- Holds an inductive limit switch beside a sliding sleeve, so that a robot's upright slide stops before its buffer.
- Datum: axis of an 8 mm round aluminium rail, upright. The holder must be adjustable along it.
- Switch: M5 x 0.5 barrel, 24 mm long, with a locknut. It lies level, on a line 36 mm to the side of the rail.
- The sleeve runs 36 mm to the side and 20 mm in front. It is 16 mm in diameter at its lower end and 14 mm at its upper end. The switch's face stands 0.7 mm from the thick end or 1.7 mm from the thin one; it senses metal up to 2.5 mm away.
- Tightest place, at the upper end: a pulley flange ends 10 mm below the block, and the carriage comes up to 22 mm below it. The holder goes between them.
- Splashed; no load but the switch and its lead.
- 10 a year.

Between pulley and carriage there are 12 mm, so the holder is 10 mm high and keeps 1 mm to each. It is a plain bar of aluminium, 54 x 13 mm, milled from both faces.

An 8.1 mm bore slips over the rail, and an M4 set screw through the short tail clamps it. The tail leaves about 7 mm of thread there. Loosening that one screw shifts the switching point.

The switch screws straight through the 13 mm width at 36 mm from the rail. Turning it sets the gap, and its nut locks it against the rear face. The front face stays at least 5.5 mm clear of the sleeve, so only the switch comes close. The nose runs 7 mm past the switch's axis, which leaves a 4.5 mm wall at its end. Above and below the fine thread the wall is 2.5 mm, enough for a switch that carries no load.

The model, in CadQuery:

```python
"""Switch holder. Clamps on the rail and holds a limit switch behind the sliding sleeve."""

import cadquery as cq

ROD_D = 8
SLIP = 0.1
SENSOR_D = 5
UPRIGHT_X = 36
HOLDER_W = 13
HOLDER_H = 10
HOLDER_TAIL = 11
HOLDER_NOSE = 43

holder = (
    cq.Workplane("XY")
    .box(HOLDER_NOSE + HOLDER_TAIL, HOLDER_W, HOLDER_H)
    .edges("|Z")
    .fillet(1.5)
    .translate(((HOLDER_NOSE - HOLDER_TAIL) / 2, 0, 0))
    .faces(">Z")
    .workplane(origin=(0, 0, 0))
    .hole(ROD_D + SLIP)
)

# tapped M4
holder = holder.cut(
    cq.Workplane("YZ", origin=(-HOLDER_TAIL, 0, 0)).circle(4 / 2).extrude(HOLDER_TAIL)
)

# tapped M5 x 0.5
holder = holder.cut(
    cq.Workplane("XZ", origin=(UPRIGHT_X, HOLDER_W / 2, 0))
    .circle(SENSOR_D / 2)
    .extrude(HOLDER_W)
)

result = holder
```
